- A hydraulic hammer hangs in a steel box whose lower end is dragged against broken rock. This piece takes the rubbing on one flank, just above the sole.
- Datum: the middle of the flank's bottom edge.
- Flank: a flat structural steel wall, 15 mm thick, reaching 157 mm either side of the datum. Nylon pads line its inside, and a polyurethane buffer lies on the sole between them.
- Sole: stands out 27 mm beyond the flank and reaches 200 either side.
- Two 30 mm service holes in the flank, 88 either side and 175 up, must stay open; keep below 150.
- Needed: 120 a year. Quarry welders must be able to renew it.

Rock wears this piece away, so it needs thickness and an easy replacement more than precision. I cut it by laser from 15 mm S355. A hard wear steel would last longer, but S355 is easier to weld, and a quarry can cut a new one. Before any welding, the hammer, the nylon pads and the polyurethane buffer must come out of the box: only the 15 mm flank parts the pads from the weld, and the heat would melt them or set them smoking.

It stands on the sole's 27 mm ledge and leaves 12 mm outside it for the weld. The flank's own weld to the sole lies in the corner behind it, because the pads fill the inside corner, and a square lower edge would leave no room for a fillet there. So the back of that edge has a bevel of 10 x 10 mm, which clears a fillet of up to 8 mm and leaves 5 mm of the edge to stand on. It is ground after the laser cutting. Both ends of the plate are alike, so it fits either flank with its bevel inward. At 390 mm wide it covers the ledge to within 5 mm of each end, and protects the flank's vertical edges, which end at 157.

It rises 118 mm, so the service holes, whose lower edges lie at 160, stay 42 clear. The upper corners slope back, so that rock slides off instead of catching on a square end. The top edge dips to 80 in the middle.

The part in build123d (millimetres):

```python
"""Scuff plate."""

import math
from build123d import *

scuff_t = 15
foot_bevel = 10  # clears the flank's own weld to the sole
scuff_run = [(-195, 0), (195, 0), (165, 95), (120, 118), (55, 118), (0, 80), (-55, 118), (-120, 118), (-165, 95)]
UP = (Align.CENTER, Align.CENTER, Align.MIN)


def polar(start, length, angle):
    return (start[0] + length * math.cos(math.radians(angle)), start[1] + length * math.sin(math.radians(angle)))


def heading(a, b):
    return math.degrees(math.atan2(b[1] - a[1], b[0] - a[0]))


def straights(run):
    """Start, end and heading of each straight of an open run of corners and circles."""
    run, found = [(*c, 0)[:3] for c in run], []
    for a, b in zip(run, run[1:]):
        way = heading(a, b) - math.degrees(math.asin((b[2] - a[2]) / math.dist(a[:2], b[:2])))
        found.append((polar(a, a[2], way - 90), polar(b, b[2], way - 90), way))
    return found


def outline(run):
    lines = straights([*run, run[0]])
    with BuildSketch() as sketch:
        with BuildLine():
            for (start, end, way), (following, _, _) in zip(lines, lines[1:] + lines[:1]):
                Line(start, end)
                if math.dist(end, following) > 1e-6:
                    TangentArc(end, following, tangent=polar((0, 0), 1, way))
        make_face()
    return sketch.sketch


def axis_at(point, direction):
    return Plane(origin=point, z_dir=direction).location


def drill(at, direction, d, depth):
    with Locations(axis_at(at, direction)):
        Cylinder(d / 2, depth, align=UP, mode=Mode.SUBTRACT)


shape = outline(scuff_run)
thickness = scuff_t
holes = ()

with BuildPart() as part:
    extrude(shape, thickness, dir=(0, 0, 1))
    for u, v, d in holes:
        drill((u, v, 0), (0, 0, 1), d, thickness)
    # The lower edge of the back, which lies against the flank
    chamfer(part.faces().sort_by(Axis.Z)[0].edges().sort_by(Axis.Y)[0], foot_bevel)

result = part.part
```
